A pack of leaf springs has to be held down on the middle segment of each finger of a rehabilitation glove, and this post does it; 200 a year. Its seat, whose centre is the datum, has a channel 8 mm wide and 2.09 mm deep along the finger. The pack in it is 7.5 mm wide and 1.29 mm high, and is held lengthwise by a 2.4 mm peg 2.9 mm ahead of the centre, which ends 0.1 mm below the seat's face. Two countersunk M2.5 x 10 screws, 7.2 mm to either side, go into the seat and need 5 mm of thread there. An M2.5 x 25 screw comes down the middle to press on the pack, with its head 3 to 5 mm proud for adjustment. The bent springs tip the post along the finger with 0.1 N m.

The middle screw pushes the post off its seat, so the load runs up the column. The post is filament-printed in PLA lying on its back, which lays the strands the same way.

A tongue 7.5 mm wide and 0.8 mm deep fills the channel above the pack: 0.8 + 1.29 = 2.09 mm, with no play left. A slot 3.6 mm wide through the tongue clears the peg. The base is 20.6 x 8.6 mm and 5 mm thick, which leaves half of each 10 mm screw for the seat. Tipping by 0.1 N m over half the base's length, 4.3 mm, pulls with 23 N, or 12 N a screw.

The column is 20.5 mm high, so the long screw's head stands 3.7 mm above it when the tip meets the leaves. The thread is 6 mm long, near the top under a diamond-shaped mouth; below it the bore opens to 2.8 mm. The column is hollowed beside the base screws to make room for their heads.

CAD program (CadQuery, mm):

```python
"""Outer post."""

import cadquery as cq

SCREW_D = 2.5
PILOT_D, CLEAR_D, LEAD_IN = 2.1, 2.8, 0.3
SUNK_H = 1.5
SINK_D = 5.1
LEAF_W = 7.5
CHANNEL_W = LEAF_W + 0.5
PEG_D = 2.4
PEG_PLAY = 0.3
POST_L, POST_H, POST_R = 8.6, 20.5, 1.2
BASE_H, BASE_R = 5, 3
TONGUE_W, TONGUE_H = CHANNEL_W - 0.5, 0.8  # locates a post in its seat's channel
COLUMN_W, BASE_W, SCREW_Y = 9, 20.6, 7.2
SET_THREAD = 6
DIAMOND, DIAMOND_MOUTH = (2, 4), 1  # the mouth of the bore in the column's top: its two widths, and its depth
SCALLOP_R, SCALLOP_H, SCALLOP_RUN = 3.3, 2.5, 3  # the column is hollowed beside each screw head

SCREWS = [(0, -SCREW_Y), (0, SCREW_Y)]
RIM_DEPTH = SUNK_H - (SINK_D - SCREW_D) / 2  # from the base's top down to the countersink

# Base, column and tongue
base = (
    cq.Workplane("XY")
    .box(POST_L, BASE_W, BASE_H, centered=(True, True, False))
    .edges("|Z")
    .fillet(BASE_R)
)

scallop = (
    cq.Workplane("XZ")
    .polyline([
        (0, BASE_H),
        (SCALLOP_R, BASE_H),
        (SCALLOP_R, BASE_H + SCALLOP_H),
        (SINK_D / 2, BASE_H + SCALLOP_H + SCALLOP_RUN),
        (0, BASE_H + SCALLOP_H + SCALLOP_RUN),
    ])
    .close()
    .revolve(360, (0, 0), (0, 1))
)
column = (
    cq.Workplane("XY")
    .box(POST_L, COLUMN_W, POST_H, centered=(True, True, False))
    .edges("|Z or >Z")
    .chamfer(POST_R / 2)
    .cut(scallop.translate((0, -SCREW_Y, 0)))
    .cut(scallop.translate((0, SCREW_Y, 0)))
)

tongue = (
    cq.Workplane("XY", origin=(0, 0, -TONGUE_H))
    .box(POST_L, TONGUE_W, TONGUE_H, centered=(True, True, False))
    .faces("<Z")
    .edges("|X")
    .chamfer(LEAD_IN)
)
peg_room = (
    cq.Workplane("XY", origin=(0, 0, -TONGUE_H))
    .box(POST_L, PEG_D + 4 * PEG_PLAY, TONGUE_H, centered=(True, True, False))
)
tongue = tongue.cut(peg_room)  # room for the seat's peg

post = base.union(column).union(tongue)

# Countersunk screws, flush with the base
post = (
    post.copyWorkplane(cq.Workplane("XY", origin=(0, 0, BASE_H)))
    .pushPoints(SCREWS)
    .circle(SINK_D / 2)
    .cutBlind(-RIM_DEPTH)
    .copyWorkplane(cq.Workplane("XY", origin=(0, 0, BASE_H - RIM_DEPTH)))
    .pushPoints(SCREWS)
    .cskHole(CLEAR_D, SINK_D, 90)
)

# Set screw bore, with its diamond mouth
a, b = DIAMOND[0] / 2, DIAMOND[1] / 2
top = cq.Workplane("XY", origin=(0, 0, POST_H))
post = (
    post.copyWorkplane(top)
    .polyline([(a, 0), (0, b), (-a, 0), (0, -b)])
    .close()
    .cutBlind(-DIAMOND_MOUTH)
    .copyWorkplane(top)
    .pushPoints([(0, 0)])
    .cskHole(PILOT_D, PILOT_D + 2 * LEAD_IN, 90, depth=DIAMOND_MOUTH + SET_THREAD)
    .copyWorkplane(cq.Workplane("XY"))
    .circle(CLEAR_D / 2)
    .cutBlind(POST_H - DIAMOND_MOUTH - SET_THREAD)
)

result = post
```
